A 16 mm gearmotor, 55 mm long and 44 g, lies across the front of a soccer robot and is held only at its gearhead by this bracket, which stands on an L-shaped bar. Taking the motor's axis as datum (x forward, z up), the bar's upright face is at x = −17.6 and its ledge at z = −9.2, with M2.5 clearance holes in the upright at z = −6.2 and 0.1, in line with the gearhead's face; that face has a 7 × 1.5 mm pilot and three M1.6 threads on a 13 mm circle, one of them at the top. A gear's 9 mm hub begins 4 mm beyond the face, hard passes jolt the whole by an estimated 3,000 m/s², and eight are wanted each year.

The gear's hub leaves 4 mm in front of the gearhead, so the plate there is 3.5 mm thick. The screws to the bar need more, so behind the motor the bracket grows to a 7 mm block with two M2.5 threads in its back. I mill both as one piece from 7075.

The jolt makes 0.044 × 3,000 = 132 N at the motor's middle, 27.5 mm from the face, or 3,600 N mm. Where the plate leaves the block it is 15.6 mm high, so the stress is 3,600 / (15.6 × 3.5² / 6) = 113 MPa.

The foot rests on the ledge, which keeps the bracket from turning on its screws. A 7 mm bore centres the gearhead, and three 1.8 mm holes take its screws. The front is rounded to a 9 mm radius about the motor's axis, 1 mm more than the motor.

The model, in build123d:

```python
"""Motor bracket. x runs forward and z up, as in the brief, but the motor's axis lies at x = 9.09, z = 28.22, and the gearhead's face at y = -20.5."""

from math import cos, radians, sin, tan
from build123d import *

CLEAR = {1.6: 1.8, 2: 2.4, 2.5: 2.9, 3: 3.4}  # clearance holes
PITCH = {1.6: 0.35, 2: 0.4, 2.5: 0.45, 3: 0.5, 4: 0.7, 8: 1}  # M8 is the fine thread
TAP_DEPTH = {2: 4.8, 2.5: 5.8, 3: 5.8}  # full thread in a blind hole
MODULE = 0.5
BAR_X = -13.5
BAR_T = 5
BAR_TOP = 32
LEDGE_Z = 14
LEDGE_T = 5
ROD_AT = (17, 12)
GEAR_TEETH = 36
GEAR_LEAN = 26
GEAR_CENTRES = GEAR_TEETH * MODULE + 0.05  # 0.05 mm over the nominal distance, so that the gears don't bind
SPINNER_AT = (ROD_AT[0] - GEAR_CENTRES * sin(radians(GEAR_LEAN)), ROD_AT[1] + GEAR_CENTRES * cos(radians(GEAR_LEAN)))
SPINNER_D = 16
SPINNER_PILOT_D = 7
SPINNER_PCD = 13
BRACKET_Y, BRACKET_T, BRACKET_EAR_T, BRACKET_R, BRACKET_SCREW_Z = -24, 7, 3.5, 9, (22, 28.3)


def polar(r, angle):
    return r * cos(radians(angle)), r * sin(radians(angle))


def ring_of(diameter, count, start=0):
    return [polar(diameter / 2, start + 360 / count * k) for k in range(count)]


def outline(corners, arcs=None):
    """A face through corners (x, y) or (x, y, fillet); arcs gives the radius of the side that starts at a corner."""
    with BuildSketch() as sketch:
        with BuildLine():
            for k, (a, b) in enumerate(zip(corners, corners[1:] + corners[:1])):
                RadiusArc(a[:2], b[:2], arcs[k]) if arcs and k in arcs else Line(a[:2], b[:2])
        make_face()
        for x, y, radius in (c for c in corners if len(c) == 3):
            fillet(sketch.vertices().sort_by_distance((x, y, 0))[0], radius)
    face = sketch.face()
    return face if face.normal_at().Z > 0 else -face


def turned(profile, arcs=None):
    """The half section of a turned piece, from (diameter, z) corners."""
    return Plane.XZ * outline([(d / 2, z) for d, z in profile], arcs)


def hole_depth(size, thread=None):
    """Depth of the tapping drill's full diameter."""
    return (thread or TAP_DEPTH[size]) + 1.6 * PITCH[size]


def tapped(size, thread=None):
    """A blind tapped hole from z = 0 downward, the thread at its major diameter."""
    thread, core, depth = thread or TAP_DEPTH[size], size - PITCH[size], hole_depth(size, thread)
    section = [(0, 0), (size, 0), (size, -thread), (core, -thread), (core, -depth), (0, -depth - core / 2 * tan(radians(20)))]
    return Solid.revolve(turned(section), 360, Axis.Z)


def facing(origin, direction, turn=0):
    """A place whose z axis points along direction; x lies level, then is turned about z."""
    way = Vector(direction)
    level = Vector(0, 0, 1).cross(way) if abs(way.Z) < 0.9 else Vector(1, 0, 0)
    return Plane(origin, level, way).location * Rot(0, 0, turn)


SPINNER_HOLES = ring_of(SPINNER_PCD, 3, 90)


def across(y):
    """The x-z plane at y; an extrusion from it runs toward -y."""
    return Plane.XZ.offset(-y)


back, seat, (x, z) = BAR_X + BAR_T, LEDGE_Z + LEDGE_T, SPINNER_AT
crest = polar(BRACKET_R, 115)
shape, hole = outline([(back, seat), (x, seat), (x, z), (x + crest[0], z + crest[1]), (back, BAR_TOP - 1)]), tapped(2.5)
with BuildPart() as bracket:
    with BuildSketch(across(BRACKET_Y)):
        add(shape)
        with Locations((x, seat + BRACKET_R)):
            Circle(BRACKET_R)
        with Locations(SPINNER_AT):
            Circle(BRACKET_R)
            Circle(SPINNER_PILOT_D / 2, mode=Mode.SUBTRACT)
            with Locations(*SPINNER_HOLES):
                Circle(CLEAR[1.6] / 2, mode=Mode.SUBTRACT)
    extrude(amount=-BRACKET_T)
    with Locations((x - SPINNER_D / 2 - 0.3, BRACKET_Y + BRACKET_EAR_T, z)):
        Box(2 * SPINNER_D, BRACKET_T, 2 * SPINNER_D, align=(Align.MIN, Align.MIN, Align.CENTER), mode=Mode.SUBTRACT)
    with Locations(*[facing((back, BRACKET_Y + BRACKET_T / 2, z), (-1, 0, 0)) for z in BRACKET_SCREW_Z]):
        add(hole, mode=Mode.SUBTRACT)

result = bracket.part
```
